Two infrared range sensors look out of a pool cleaner's front corners, and each needs a housing that shields it and lets its light through. Datum: the socket's axis, z = 0 on the shoulder at its bottom, z outward; mm.

- Socket in the front cover: 15.9 bore at the shoulder, widening slightly outward. The shoulder has a 13 hole for the lead, and a notch 3.7 across at radius 6.
- The cover's skin crosses the axis at about z 12.
- Sensor: potted, 11.4 across, 8 long, put in from behind and flush with the shoulder. The space behind the shoulder is flooded.
- Styling: a dark, round face with a raised rim, slanted by 28° to the axis's normal. The same piece serves left and right, turned in its socket.
- Knocks against pool walls, 3 m of water, chlorine, sun.
- It stays in for life.
- 100,000 a year.

The face has to look dark and still pass infrared, and it stands out from the cover, where it can be knocked. Polycarbonate dyed for infrared does both, so housing and window are one injection-moulded cup, glued into the socket.

The cup is 15.9 mm across with a bore of 11.7, which takes the sensor with a little room and leaves walls of about 2 mm. The sensor is glued in all round, so that the water behind the cover can't get between it and the window. The cup is cut off at 28° through z 15 on the axis, so the middle of the face stands clear of the cover's skin. Inside, the bore ends on the same slant, and its lowest point still clears the 8 mm sensor.

The window is sunk 0.6 mm behind its rim, which takes the scratches, and is an even 1.6 mm thick. The body is widest at z 6 and tapers both ways from there, so the mould parts at a line that the socket hides. The gate lies on the open end, over the shoulder's notch, where its stub does no harm.

CAD program (FreeCAD, mm):

```python
"""Sensor pod. A cup of dark, infrared-clear PC for a range sensor, with its rimmed face tilted toward +y; z = 0 is its open end."""

import math
import FreeCAD as App
import Part
from FreeCAD import Vector

DRAFT = 0.6
Z = Vector(0, 0, 1)
POD_D = 16


def lean(height, degrees=DRAFT):
    return abs(height) * math.tan(math.radians(degrees))


def post(at, way, d, length):
    """A round boss or core pin, d at its root and thinner toward its tip."""
    return Part.makeCone(d / 2, d / 2 - lean(length), length, at, way)


face = App.Placement(Vector(0, 0, 15), App.Rotation(Vector(1, 0, 0), -28))


def above(offset=0):
    """A block that fills the space above the tilted face, moved by offset along its normal."""
    block = Part.makeBox(80, 80, 80, Vector(-40, -40, offset))
    return block.transformed(face.toMatrix())


pod = post(Vector(0, 0, 6), -Z, POD_D - 0.1, 6).fuse(post(Vector(0, 0, 6), Z, POD_D - 0.1, 16))
pod = pod.removeSplitter().cut(above())
pod = pod.cut(post(Vector(0, 0, 0), Z, 11.7, 22).cut(above(-2.2)))
pod = pod.cut(post(Vector(0, 0, 22), -Z, POD_D - 3, 16).common(above(-0.6)))

result = pod.removeSplitter()
Part.show(result)
```
